This is the shaft of a servo motor, and all places along it are distances behind the flange face. The customer's pulley needs a 9 k6 end from −20 to 0 mm with an M3 centre thread; a 12 mm bore bearing sits from 9 to 17 mm and a 10 mm one from 106.5 to 114.5 mm; between them, from 25 to 97 mm, come two end rings and three rotor cores, all with 13 mm bores and pushed on from the rear, the cores each with a tab 2.9 mm wide that reaches in to radius 5.9 mm and must lie at −6°, 120° and 246°; and an encoder with a 1:10 socket, 9 mm at 122 mm, is drawn on by an M3 screw up to 132 mm. A belt pulls with 250 N at −10 mm, peak torque is 6.4 N m, speed reaches 8,000 rpm, and 12,000 shafts are made a year.

The cores and rear bearing go on from the rear, so the diameters fall that way from a 15.5 mm collar: 13.06, 12.4, 10 and 9 mm. The front bearing goes on from the other end, up to the same collar.

C45 is turned, then ground between centres, so that all seats share one axis. Undercuts 0.2 mm deep at the shoulders of the 9 mm end and both bearing seats give the wheel its run-out; the core seat meets the collar in a 0.4 mm radius, to which the wheel's corner is dressed. The weakest undercut, 8.6 mm across at the flange face, sees 40 MPa in bending and 51 MPa in torsion.

The core seat is a straight knurl ground to 13.06 mm, 0.06 mm tight, which grips every sheet. Three flutes, 3 mm wide, set the cores' angles. They run out past the rear shoulder so the tabs can enter, and their floor at radius 5.7 mm clears the 10 mm journal.

Both ends have an M3 thread with a 60° centre.

The part in build123d (millimetres):

```python
"""Shaft."""

import math
from build123d import *

LEAD_IN = 0.5
BREAK = 0.3
FRONT_BEARING, FRONT_BEARING_AT = (12, 28, 8, 15.8, 23.4), 9
REAR_BEARING, REAR_BEARING_AT = (10, 26, 8, 14, 21.6), 106.5
PITCH = {2.5: 0.45, 3: 0.5, 4: 0.7}
STACK_AT = 28
ROWS = 3
ROW_SKEW = 6
ROW_SHEETS, CORE_SHEET_T = 44, 0.5  # sheets in each rotor core, and their thickness
ROW_L = ROW_SHEETS * CORE_SHEET_T
CORE_L = ROWS * ROW_L
FLUTE_W = 3
FLUTE_FLOOR = 5.7
BALANCE_T = 3
SHAFT_D, SHAFT_OUT = 9.005, 20  # ground to the middle of k6
JOURNAL_OVER = 0.01
RELIEF, RELIEF_L, RELIEF_R, RELIEF_ANGLE = 0.2, 2, 0.4, 15
CENTRE_THREAD, CENTRE_DEPTH, CENTRE_MOUTH = 3, 10.5, 5.3
COLLAR_D, NECK_D = 15.5, 12.4
KNURL_D = 13.06  # a straight knurl whose crests are ground to this, 0.06 tight in the cores; drawn smooth
TAPER_AT, TAPER_L, TAPER_D, TAPER = 122, 10, 9, 0.1
SHAFT_END = TAPER_AT + TAPER_L
UNDER = (Align.CENTER, Align.CENTER, Align.MAX)
FLIP = Rot(180, 0, 0)


def lean(depth, angle):
    return depth * math.tan(math.radians(angle))


def profile(points):
    """A half section for a revolve about Z, through (r, z) or (r, z, corner radius)."""
    with BuildSketch() as section:
        Polygon(*[p[:2] for p in points], align=None)
        for r, z, radius in [p for p in points if len(p) == 3]:
            fillet(section.vertices().sort_by_distance((r, z, 0))[0], radius)
    return Plane.XZ * section.sketch


def bore_cut(contour):
    return profile([(0, contour[0][1]), *contour, (0, contour[-1][1])])


def drilled_depth(d, thread):
    return thread + 2 * PITCH[d]


def tapped_hole(d, thread, mouth=0):
    """A blind tapped hole, down from z = 0, with its 140 degree drill point and, if mouth is given, a chamfer."""
    core, depth = (d - PITCH[d]) / 2, drilled_depth(d, thread)
    with BuildPart() as hole:
        revolve(bore_cut([(d / 2 + 2 * mouth, mouth), *[(d / 2, -mouth)] * bool(mouth), (d / 2, -thread), (core, -thread), (core, -depth), (0.01, -depth - lean(core, 20))]), Axis.Z)
    return hole.part


FRONT_SEAT_END = FRONT_BEARING_AT + FRONT_BEARING[2]
CORE_FROM, CORE_TO = STACK_AT - BALANCE_T, STACK_AT + CORE_L + BALANCE_T
ROW_TURNS = [row * 360 / ROWS + (row - (ROWS - 1) / 2) * ROW_SKEW for row in range(ROWS)]
FLUTE_FROM, FLUTE_TO = STACK_AT - 2, REAR_BEARING_AT + FLUTE_W
REAR_JOURNAL_END = REAR_BEARING_AT + REAR_BEARING[2] + 1
FRONT_JOURNAL, REAR_JOURNAL = FRONT_BEARING[0] + JOURNAL_OVER, REAR_BEARING[0] + JOURNAL_OVER


def relief(r, shoulder, way, over):
    """A DIN 509 E undercut at a ground seat's shoulder; way is the side that the seat lies on."""
    return [(r + over, shoulder + way * (RELIEF_L + over / lean(1, RELIEF_ANGLE))), (r - RELIEF, shoulder + way * (RELIEF_L - RELIEF / lean(1, RELIEF_ANGLE))), (r - RELIEF, shoulder, RELIEF_R)]


def shaft_front(over=0):
    """From the tip to the collar; over is grinding stock."""
    end, journal, collar = SHAFT_D / 2, FRONT_JOURNAL / 2, COLLAR_D / 2
    return [(end - LEAD_IN, -SHAFT_OUT), (end + over, LEAD_IN + over - SHAFT_OUT), *relief(end, 0, -1, over), (journal - BREAK, 0), (journal + over, BREAK + over),
            *relief(journal, FRONT_SEAT_END, -1, over), (collar - BREAK, FRONT_SEAT_END), (collar, FRONT_SEAT_END + BREAK)]


def shaft_rear(over=0, crests=0):
    """From the encoder's taper to the collar; crests is the grinding stock of the knurled seat."""
    tip, taper, journal = (TAPER_D - TAPER * TAPER_L) / 2, TAPER_D / 2, REAR_JOURNAL / 2
    neck, seat, collar = NECK_D / 2, KNURL_D / 2 + crests, COLLAR_D / 2
    return [(tip - BREAK, SHAFT_END), (tip + TAPER * BREAK / 2 + over, SHAFT_END - BREAK - over), (taper + over, TAPER_AT), (taper + over, REAR_JOURNAL_END + 1),
            (journal + over, REAR_JOURNAL_END), *relief(journal, REAR_BEARING_AT, 1, over), (neck, REAR_BEARING_AT), (neck, CORE_TO + 1.5), (seat, CORE_TO + 0.5),
            (seat, CORE_FROM, RELIEF_R), (collar, CORE_FROM)]


mouth = CENTRE_MOUTH / 2
with BuildPart() as shaft:
    revolve(bore_cut([*shaft_front(), *reversed(shaft_rear())]), Axis.Z)
    with Locations(Pos(0, 0, -SHAFT_OUT) * FLIP, Pos(0, 0, SHAFT_END)):
        add(tapped_hole(CENTRE_THREAD, CENTRE_DEPTH), mode=Mode.SUBTRACT)
        Cone(0, mouth, lean(mouth, 60), align=UNDER, mode=Mode.SUBTRACT)
    for turn in ROW_TURNS:
        with BuildSketch(Plane(Rot(0, 0, turn) * Plane.YZ.offset(FLUTE_FLOOR).location)):
            with Locations((0, (FLUTE_FROM + FLUTE_TO) / 2)):
                SlotOverall(FLUTE_TO - FLUTE_FROM, FLUTE_W, rotation=90)
        extrude(amount=FLUTE_W, mode=Mode.SUBTRACT)

result = shaft.part
```
